Three wrist motors of 14 kg stand in a row behind a robot's forearm, 184 mm apart, and this plate carries them. Each has a 130 mm spigot and four M10 screws on 165, and all three motor faces must lie 16 mm behind the housing. The middle motor is fixed. The outer two come on 12 mm thick slides, 148 along the row and 200 across, which move 3 mm either way to tension belts; their pulleys are 97 mm across. From the plate's centre, along and across the row, the housing has M8 threads at 0 and ±60 / ±87, and for the slides at ±159 and ±209 / ±85, with a round 8 mm dowel at 30/87 and a diamond pin, also for an 8 mm hole, at −30/−87. Its rear face is 542 × 204 mm, open over 500 × 150. A fitter must reach both belts with the motors on. Two sheet covers of 32 × 176 mm close the way in afterwards, each held by two M5 screws, at ±89 / ±80. Belts pull with 650 N. Quantity: 1,500 a year.

The equal height of the motor faces sets the thickness. The middle motor bolts straight to 16 mm plate. Beyond 106 mm from the centre, the plate is milled down to 4 mm, so a 12 mm slide brings its motor to the same level. So thin a land is enough there, because the slide's screws pass through it and clamp it against the housing.

I laser-cut 6061-T6 to 540 × 200 mm with its windows, then drill and mill it. A 132 mm square window lets each pulley through with room for its travel. Two slots of 20 × 112 mm, 89 mm from the centre, give access to the belts.

The step at 106 mm also helps with tensioning. It stands 4 mm from the slide in its middle position, and a bar put between them pushes the motor outward. The middle bore of 130 mm centres the fixed motor, whose M10 threads run through the full 16 mm.

The part in build123d (millimetres):

```python
"""Motor plate."""

import math
from collections import namedtuple
from build123d import *

FOREARM_DROP = 55
PITCH = {3: 0.5, 4: 0.7, 5: 0.8, 6: 1, 8: 1.25, 10: 1.5, 12: 1.75, 16: 2, 20: 2.5, 24: 3}
CLEAR = {3: 3.4, 4: 4.5, 5: 5.5, 6: 6.6, 8: 9, 10: 11, 12: 13.5, 16: 17.5, 24: 26}
LEAD_IN = 1
STOCK = 4
DOWEL_D = 8


def on_x(x, y=0, z=0, way=1):
    return Plane((x, y, z), (0, 0, 1), (way, 0, 0))


def on_z(z, x=0, y=0, way=1):
    return Plane((x, y, z), (1, 0, 0), (0, 0, way))


def polar(radius, angle):
    return radius * math.cos(math.radians(angle)), radius * math.sin(math.radians(angle))


def ring(radius, count):
    """A bolt circle that straddles its plane's x axis."""
    return [polar(radius, (k + 0.5) * 360 / count) for k in range(count)]


def grid(a, b):
    return [(u, v) for u in (-a, a) for v in (-b, b)]


Holes = namedtuple("Holes", "kind face spots d depth seat pitch", defaults=(None, None))
Motor = namedtuple("Motor", "side flange_t stator brake cap spigot_r bolt_r bolt shaft_r shaft key torque plug")
SMALL = Motor(142, 13, 135, 42, 52, 65, 82.5, 10, 12, 50, 8, 13, 23)
ARM_REAR_X = -310
MOTOR_PITCH = 184
PLATE_T = 16
PLATE_SPOTS, SLIDE_SPOTS = [*grid(60, 87), (0, 87), (0, -87)], grid(25, 85)
BELT_SHIFT = 3
ARM_REAR_HOLES = Holes("tap", on_x(ARM_REAR_X, 0, -FOREARM_DROP, -1), PLATE_SPOTS + [(x + s * MOTOR_PITCH, y) for s in (1, -1) for x, y in SLIDE_SPOTS], 8, 21)
ARM_REAR_DOWELS = Holes("ream", ARM_REAR_HOLES.face, [(30, 87), (-30, -87)], DOWEL_D, 11)


def outline(points, radius=0):
    """A closed outline whose corners are rounded by radius, or by as much as their sides allow; a point's third number is a radius of its own."""
    corners, radii = zip(*((Vector(x, y), own[0] if own else radius) for x, y, *own in points))
    if not radius:
        return Face(Wire.make_polygon(corners))
    arcs = []
    for before, corner, after, radius in zip(corners[-1:] + corners, corners, corners[1:] + corners[:1], radii):
        a, b = (before - corner).normalized(), (after - corner).normalized()
        half = math.radians(a.get_angle(b)) / 2
        leg = min(radius / math.tan(half) ** 0.5 if half < 1.3 else 6 * radius, 0.45 * (before - corner).length, 0.45 * (after - corner).length) * (corner.X != 0)
        arcs.append((corner + a * leg, corner + (a + b).normalized() * leg * (1 - math.sin(half)) / math.cos(half), corner + b * leg))
    edges = [Edge.make_three_point_arc(*arc) for arc in arcs if arc[0] != arc[2]]
    return Face(Wire(edges + [Edge.make_line(a[2], b[0]) for a, b in zip(arcs, arcs[1:] + arcs[:1])]))


def turned(section, plane=Plane.XY, mode=Mode.ADD, radius=0):
    """Revolves a section of (radius, height) points about the plane's normal."""
    revolve(Plane(plane.origin, plane.x_dir, -plane.y_dir) * outline(section, radius), Axis(plane.origin, plane.z_dir), mode=mode)


def prism(face, plane, start, end, mode=Mode.ADD):
    extrude(plane.offset(start) * face, end - start, dir=plane.z_dir, mode=mode)


def oblong(a, b, radius=0, at=(0, 0)):
    with BuildSketch() as sketch, Locations(at):
        RectangleRounded(a, b, radius) if radius else Rectangle(a, b)
    return sketch.face()


def bore(radius, depth, plane):
    """A machined seat with its lead-in."""
    turned([(0, STOCK), (radius + LEAD_IN, STOCK), (radius + LEAD_IN, 0), (radius, -LEAD_IN), (radius, -depth), (0, -depth)], plane, Mode.SUBTRACT)


def pitch_of(holes):
    return holes.pitch or PITCH[holes.d]


def pilot_hole(holes):
    """Diameter and depth of the drill that goes before a tap or reamer."""
    if holes.kind == "tap":
        return round(holes.d - pitch_of(holes) + 0.001, 1), holes.depth + 2 * pitch_of(holes)
    return (holes.d - 0.15, holes.depth + 1) if holes.kind == "ream" else (holes.d, holes.depth)


def places(holes):
    return [holes.face.location * Pos(*spot) for spot in holes.spots]


def drilled(*sets):
    for holes in sets:
        r = holes.d / 2
        top = [(0, holes.seat[1]), (holes.seat[0] / 2, holes.seat[1]), (holes.seat[0] / 2, 0)] if holes.seat else [(0, 0)]
        end = [(r, -holes.depth), (0, -holes.depth)]
        if "through" not in holes.kind:
            d, depth = pilot_hole(holes)
            end = [*([(r, -holes.depth), (d / 2, -holes.depth), (d / 2, -depth)] if holes.kind == "tap" else [(r, -depth)]), (0, -depth - d / 2 * math.tan(math.radians(31 if holes.kind == "blind" else 20)))]
        cutter = Solid.revolve(Plane.XZ * outline([*top, (r, 0), *end]), 360, Axis.Z)
        with Locations(*places(holes)):
            add(cutter, mode=Mode.SUBTRACT)


PLATE_SIZE, SLIDE_SIZE, SLIDE_T = (540, 200, 56), (148, 200), 12
PLATE_LAND, PLATE_STEP = PLATE_T - SLIDE_T, MOTOR_PITCH - SLIDE_SIZE[0] / 2 - BELT_SHIFT - 1  # a bar between step and slide tensions the belt
PULLEY_WINDOW, BELT_WINDOW, BELT_WINDOW_X = (132, 132, 11), (20, 112, 9), 89  # through a belt's window it is led onto its pulley and plucked
BELT_COVER_SPOTS = [(0, 80), (0, -80)]
PLATE_SCREW_HOLES = Holes("through", on_z(PLATE_T), ARM_REAR_HOLES.spots, CLEAR[8], PLATE_T)
PLATE_MOTOR_HOLES, SLIDE_MOTOR_HOLES = (Holes("tap through", on_z(t), ring(SMALL.bolt_r, 4), 10, t) for t in (PLATE_T, SLIDE_T))
PLATE_COVER_HOLES = Holes("tap through", on_z(PLATE_T), [(s * BELT_WINDOW_X, y) for s in (1, -1) for _, y in BELT_COVER_SPOTS], 5, PLATE_T)
PLATE_DOWELS = Holes("ream through", on_z(PLATE_T), ARM_REAR_DOWELS.spots, DOWEL_D, PLATE_T)


def plate_outline():
    with BuildSketch() as sketch:
        add(oblong(*PLATE_SIZE))
        for window, x in ((PULLEY_WINDOW, MOTOR_PITCH), (BELT_WINDOW, BELT_WINDOW_X)):
            with Locations((x, 0), (-x, 0)):
                RectangleRounded(*window, mode=Mode.SUBTRACT)
    return sketch.face()


length, width, _ = PLATE_SIZE
with BuildPart() as plate:
    extrude(plate_outline(), PLATE_T)
    bore(SMALL.spigot_r, PLATE_T, on_z(PLATE_T))
    for side in (1, -1):
        prism(oblong(length, width, at=(side * (PLATE_STEP + length / 2), 0)), Plane.XY, PLATE_LAND, PLATE_T, Mode.SUBTRACT)
    drilled(PLATE_SCREW_HOLES, PLATE_MOTOR_HOLES, PLATE_COVER_HOLES, PLATE_DOWELS)

result = plate.part
```
